An idler gear in a robot's wrist needs something to turn on. It sits between two like gears in a straight row, and each loads it with 450 N in the same direction, so 900 N in all, reversing.

Measure from the floor of the gear room. The floor is aluminium, 22 thick, with a reamed 12 mm hole right through. The gear runs from 2 to 18 above it, on two ball bearings 15 x 28 x 7 with a 2 mm spacer between their inner rings. A washer and an M5 screw clamp those rings from above. The bearings' outer rings must not touch the floor. Grease surrounds everything, and the forearm's end turns just below the hole, so nothing may stick out there. 800 a year.

900 N acts 10 above the floor. At the 12 mm root that bends the pin with 9,000 / 171 = 53 MPa, reversing, which suits 42CrMo4. It is turned and tapped, and both seats are ground.

The lower end is 12.04, a press fit that stays tight in the aluminium, and it stops 1 short of the far side so that it never meets the forearm. A collar 18 across and 2 thick sits on the floor. It sets the gear's height and touches only the lower bearing's inner ring, so the outer ring runs free.

The upper seat is 15.01, a light press for the inner rings. It ends 0.5 below the top of the bearing stack, so the washer clamps the rings and not the pin. The M5 thread is 15 deep.

CAD program (FreeCAD, mm):

```python
"""Idler pin, along z. The floor of the gear room lies at z = 72, and the gear's side of it is up; z = 0 is the middle of the wrist."""

import FreeCAD as App
import Part
from FreeCAD import Vector

Z = Vector(0, 0, 1)
PITCH = {3: 0.5, 4: 0.7, 5: 0.8, 6: 1, 8: 1.25, 10: 1.5, 12: 1.75, 16: 2, 20: 2.5}
TAP_DRILL = {3: 2.5, 4: 3.3, 5: 4.2, 6: 5, 8: 6.8, 10: 8.5, 12: 10.2, 16: 14, 20: 17.5}
PRESS, PIN_PRESS = 0.01, 0.04  # interference at bearing rings (k5, N7), and of a pin in a casting
LEAD_IN = 0.5

CHEEK_GEAR_WIDTH = 16
END_GAP = 0.5
CHEEK_GEAR_Y = 74
CHEEK_GEAR_TOP = CHEEK_GEAR_Y + CHEEK_GEAR_WIDTH
CHEEK_IN = 50
CHEEK_FLOOR = 72
PIN = (CHEEK_IN + 1, CHEEK_GEAR_TOP - END_GAP)
END_HOLE = (5, 15)  # tapped: thread, depth


def cylinder(d, low, high):
    return Part.makeCylinder(d / 2, high - low, Z * low)


STEPS = [  # diameter, from, to
    (12 + PIN_PRESS, PIN[0], CHEEK_FLOOR),
    (18, CHEEK_FLOOR, CHEEK_GEAR_Y),
    (15 + PRESS, CHEEK_GEAR_Y, PIN[1]),
]

first, *others = [cylinder(*step) for step in STEPS]
piece = first.multiFuse(others).removeSplitter()

# its ends chamfered
ends = [e for e in piece.Edges if any(abs(e.CenterOfMass.z - z) < 1e-4 for z in PIN)]
piece = piece.makeChamfer(LEAD_IN, ends)

d, depth = END_HOLE
thread = cylinder(d, PIN[1] - depth, PIN[1])
core = cylinder(TAP_DRILL[d], PIN[1] - depth - 2 * PITCH[d], PIN[1])
piece = piece.cut(thread).cut(core)

result = piece
Part.show(result)
```
